- Job: lift, high up in an underwater vehicle, so that it floats upright. Each block should give at least 2 N in sea water.
- Two per vehicle, one each side of the centre plane; 60 a year.
- Datum: hull axis, with x sideways, z up, y aft from the dome's centre.
- Above: the underside of a plastic deck at z 149, to which the block is fixed.
- Outside: a wall leaning inward, at x 82 where z is 97 and x 79 at the deck, with a 7 mm inside radius between them.
- Below: a hull of 108 mm radius, and a 6 mm tie rod at x 74.5, z 86.
- Along the centre plane runs a cable 6 mm thick.
- Fore: the inlet's sleeve ends at y 330; below it, the lip of a tunnel welded into the hull reaches y 336, up to z 112. Aft: the next block begins at y 436.
- Flooded, to 300 m (3 MPa).

Lift comes from volume, so the block fills the corner between deck, wall and hull. Rigid foam of 0.25 g/cm³, rated to 300 m, keeps its volume at depth, where soft foam would be crushed.

The section is about 3540 mm² and the block 97 mm long, which makes 0.34 litre. That lifts 0.34 × (1.025 − 0.25) = 0.26 kg, or 2.6 N.

The inner face stands 4 mm off the centre plane, so the pair leaves 8 mm for the 6 mm cable. The underside steps down with the hull, over 1 mm clear of it, and stays flat at z 97 over the tie rod. An 8 mm radius on the top outer edge suits the deck's corner.

The section is the same from end to end. One routed shape, turned end for end, therefore serves both sides.

The model, in CadQuery:

```python
"""Hump float, drawn on end: x is sideways from the hull's axis, y is the height over it, and z runs along the block, forward from its aft end on the +x side."""

import cadquery as cq

WALL = 4
HUMP = dict(high=153, half=91, front=28, rear=636, draft=3, front_r=14, rear_r=70, edge_r=11)
HUMP_FLOAT, HUMP_FLOAT_Y = [(78, 149, 8), (81, 97, 2), (52, 97, 30), (30, 106, 30)], (338, 436, 531)  # its section in x and height over the hull's axis; y where this block and the next one aft begin, and 1 mm past the end of that one
HUMP_FLOAT_INNER = ((4, 110), (20, 108))  # the section's lower inner corner: of this block, and of the next one aft

k = 0

x, z = HUMP_FLOAT_INNER[k]
length = HUMP_FLOAT_Y[k + 1] - HUMP_FLOAT_Y[k] - 1
corners = [p for p in HUMP_FLOAT if p[0] > x + 5]

block = (
    cq.Workplane("XY")
    .polyline([*[p[:2] for p in corners], (x, z), (x, HUMP["high"] - WALL)])
    .close()
    .extrude(length)
)
for u, v, size in corners:
    block = block.edges(cq.selectors.NearestToPointSelector((u, v, length / 2))).fillet(size)

result = block
```
